Two folded solar panels of a satellite must not rattle at launch. Near the lower corners, an adjustable foot on the outer panel pushes the inner one away and so loads a hook. This brief is for the foot's body.

- Behind it: an M6 set screw, square to the panels, which is turned from outside to adjust the push. It runs in an M6 thread in the outer panel, and a lock nut holds it there.
- In front: a self-adhesive silicone pad, 16 mm across and 4 mm thick, which rests on the inner panel and is squeezed 0.6 mm.
- Push: 100 N.
- Room: 17 mm between the metal behind and the inner panel, pad included. Some travel must remain for adjustment.
- The set screw must never reach the pad.
- Yearly need: six.

The squeezed pad takes 3.4 mm of the 17 mm. A body 11 mm long leaves 2.6 mm for adjustment.

Its face is 16 mm across, as the pad is, so the silicone is backed all over: 100 N on 201 mm² is 0.5 MPa. The M6 hole is blind and 9 mm deep. Its bottom is cut flat, since a drill's point would leave only 0.5 mm of floor. A bottoming tap gives about 7 mm of full thread, and the screw takes 6 mm. The 2 mm floor keeps the screw off the pad and gives the adhesive an unbroken face.

The screw has the same pitch in the outer panel as in the body. Left loose in the body, which the silicone grips, it would only wind itself deeper in when turned, and the push would not change. So it is set 6 mm into the body with threadlocker, cured before the foot is fitted; the two then turn as one, and the pad slides round on the inner panel. The hole is drilled 5 mm for the M6 tap, since at the screw's full 6 mm there would be no metal left to thread. The model below is the body alone, with the hole at its drilled size; the set screw, the lock nut and the outer panel's thread belong to other pieces.

All of it is round about one axis, so it is turned from 6061-T6 bar, drilled, tapped and parted off. A 1 mm chamfer breaks the rear edge. At 100 N the aluminium thread is hardly loaded, and steel would only add mass.

The part in build123d (millimetres):

```python
"""Snubber. On its set screw, it presses a bumper on the inner leaf, and so the hook on its keeper."""

from build123d import *

SNUBBER_D = 16
SNUBBER_L = 11
SNUBBER_THREAD = 9
SNUBBER_BORE = 5  # tapping drill for M6; the set screw is fixed 6 deep with threadlocker, so that both turn together


def turned(profile):
    """A solid of revolution about z, from (radius, height) points."""
    with BuildPart() as piece:
        with BuildSketch(Plane.XZ):
            Polygon(*profile, align=None)
        revolve(axis=Axis.Z)
    return piece.part


r, bore = SNUBBER_D / 2, SNUBBER_BORE / 2

result = turned([(bore, 0), (r - 1, 0), (r, 1), (r, SNUBBER_L), (0, SNUBBER_L), (0, SNUBBER_THREAD), (bore, SNUBBER_THREAD)])
```
